A tracked robot's undercarriage hangs from its hull on parallel arms that swing through 60 degrees, and the front arm on each side also pulls the track's idler through a link. Measured from the upper pivot, the lower pivot is 190 mm away, and the link's M10 screw stands at 50 mm, 111 degrees round from the line between the pivots; it clamps a 30 mm spacer, and the link pulls 42 mm out from the hull's face. Each pivot has a pressed bronze bush of 32 mm outside diameter with a 2 mm flange toward the hull, all within the 18 mm between hull and wheel beam; loads reach 6 kN along the line of the pivots and 3 kN from the link, in mud and water, and 60 arms are needed a year, half for each side.

The gap sets the thickness: 18 mm, less the 2 mm flange and 0.5 mm of play on each side, leaves a 15 mm plate. I cut it from 7075-T6 by water jet, because a laser leaves fine cracks in this alloy's edges, and bore both seats in one set-up, so that the 190 mm between pivots is the same on every arm.

The link sets the alloy. It pulls 32 mm off the plate's middle, so 3 kN bends the horn with 96 Nm. Across the M10 hole, 24 × 15 mm of metal is left, and the stress is about 107 MPa at each peak. That is over the fatigue strength of 6061, about 97 MPa, and inside the 159 MPa of 7075. The horn's end has a 17 mm radius, which supports the whole spacer.

The eyes are 56 mm across, which leaves 12 mm round each bush. The waist is 38 mm wide, and 6 kN puts only about 11 MPa into it. The link loads it more: 3 kN at 50 mm from the pivot bends it in its plane with up to 150 Nm, or 42 MPa, and the 96 Nm across the plate adds up to 67 MPa. Together that is at most about 120 MPa, still inside the 159 MPa.

Both seats are chamfered on both faces and the thread goes right through. Turned over, the same arm serves the other side. Hard anodising would resist grit best, but its thick coat can halve the fatigue strength of 7075, to about 80 MPa, which is less than the horn needs, and it would close the seats by about 0.05 mm. So the arm gets a thin coat of ordinary anodising, about 10 µm, which costs much less strength and hardly changes the seats. It wears sooner in grit.

The part in build123d (millimetres):

```python
"""Front swing arm. As the undercarriage swings back, its horn draws the idler out and keeps the track tight."""

from math import acos, atan2, cos, degrees, dist, radians, sin
from build123d import *

LEAD_IN = 0.5
PITCH = {3: 0.5, 4: 0.7, 5: 0.8, 6: 1, 8: 1.25, 10: 1.5, 12: 1.75, 16: 2}  # ISO 261
PLATE_T = 15  # beams, bogies and swing arms
BUSH_D = 32
ARM_L = 190
ARM_LEAN = 27
HORN_R, HORN_ANGLE = 50, -6  # the front swing arm's horn; with these sizes the track's path keeps its length to 0.5 mm
FACING = {"+Z": (0, 0, 0), "-Z": (180, 0, 0), "+Y": (-90, 0, 0), "-Y": (90, 0, 0), "+X": (0, 90, 0), "-X": (0, -90, 0)}
BELOW = (Align.CENTER, Align.CENTER, Align.MAX)


def polar(r, angle, centre=(0, 0)):
    return centre[0] + r * cos(radians(angle)), centre[1] + r * sin(radians(angle))


def heading(a, b):
    return degrees(atan2(b[1] - a[1], b[0] - a[0]))


def spots(face, level, points=((0, 0),)):
    """Places on a face that looks along an axis; each point gives the other two coordinates. Their Z points out of the face."""
    k = "XYZ".index(face[1])
    return [Location((*p[:k], level, *p[k:]), FACING[face]) for p in points]


def panel(us, vs, r=0, mode=Mode.ADD):
    with Locations(((us[0] + us[1]) / 2, (vs[0] + vs[1]) / 2)):
        if r:
            RectangleRounded(us[1] - us[0], vs[1] - vs[0], r, mode=mode)
        else:
            Rectangle(us[1] - us[0], vs[1] - vs[0], mode=mode)


def discs(points, d, mode=Mode.ADD):
    with Locations(*points):
        Circle(d / 2, mode=mode)


def lever(a, ra, b, rb, mode=Mode.ADD):
    """Two circles and the tangents between them."""
    way, spread = heading(a, b), degrees(acos((ra - rb) / dist(a, b)))
    Polygon(polar(ra, way - spread, a), polar(rb, way - spread, b), polar(rb, way + spread, b), polar(ra, way + spread, a), align=None, mode=mode)
    discs([a], 2 * ra, mode)
    discs([b], 2 * rb, mode)


def holes(places, d, depth):
    with Locations(*places):
        Cylinder(d / 2, depth, align=BELOW, mode=Mode.SUBTRACT)


def sinks(places, d, mouth):
    with Locations(*places):
        Cone(d / 2, mouth / 2, (mouth - d) / 2, align=BELOW, mode=Mode.SUBTRACT)


def seats(places, d, depth):
    """Fitted bores with a lead-in."""
    holes(places, d, depth)
    sinks(places, d, d + 2 * LEAD_IN)


def tapped(places, size, depth, through=False):
    """Threads at their major diameter; a blind one is drilled three pitches deeper."""
    holes(places, size, depth)
    if not through:
        holes(places, size - PITCH[size], depth + 3 * PITCH[size])


ARM_EYES, ARM_HORN = [(0, 0), (ARM_L, 0)], polar(HORN_R, 90 + ARM_LEAN + HORN_ANGLE)
horn = True

with BuildPart() as arm:
    with BuildSketch():
        discs(ARM_EYES, 56)
        panel((0, ARM_L), (-19, 19))
        if horn:
            lever((0, 0), 28, ARM_HORN, 17)
    extrude(amount=PLATE_T)
    seats(spots("+Z", PLATE_T, ARM_EYES) + spots("-Z", 0, ARM_EYES), BUSH_D, PLATE_T)
    if horn:
        tapped(spots("+Z", PLATE_T, [ARM_HORN]), 10, PLATE_T, through=True)

result = arm.part
```
